Positions are from the stem's axis.

- This part closes the top of a valve's yoke and carries the screw drive.
- Four steel legs, angles of 41 × 41 × 5 mm, end under it. Their bends are at x ±156, y ±15, with one wing pointing inward along x and the other outward along y to ±56; they are joined to it for good.
- A bearing seat stands on top, with a 47.5 mm spigot, 10 mm long, that must be centred.
- A drive housing with a 122 mm flange sits over the seat. It has four M10 threads on a 100 mm circle, at 45° to the axes.
- Thrust: 11 kN in use, 17 kN on a jam. Upward it pulls on the four screws; downward it presses through the seat.
- Outdoors, in slurry splashes.
- 600 a year.

Bending between the legs governs. On the upward pull, half of 17 kN acts at each pair of screws, 80 mm from the legs' inner edges. A 12 mm plate then sees 165 MPa if the legs hold its ends rigid, and 440 MPa beside the centre hole if they act as hinges. Pressed down through the seat, it sees 240 and 550 MPa if the housing lends no stiffness. The truth lies between, so S355 is chosen and the jam load needs a test.

The plate measures 312 × 112 mm, flush with the legs' outer edges. Its centre hole is 48 mm, which locates the spigot within 0.25 mm of the axis. The four screw holes are 12 mm for M10, so they never fight the spigot over position.

All holes are plain and lie well away from the weld seams. Laser cutting therefore finishes the plate, and nothing needs machining after welding. It is painted together with the legs.

The model, in OpenSCAD:

```openscad
// Top plate.

$fn = 96;

plate_w = 312;
plate_d = 112;
plate_t = 12;
plate_hole = 48;
plate_screw_hole = 12;
housing_circle = 100;

corner_r = 2;

linear_extrude(height = plate_t)
    difference() {
        offset(r = corner_r)
            offset(delta = -corner_r)
                square([plate_w, plate_d], center = true);

        circle(d = plate_hole);

        for (a = [45 : 90 : 315])
            rotate(a)
                translate([housing_circle / 2, 0])
                    circle(d = plate_screw_hole);
    }
```
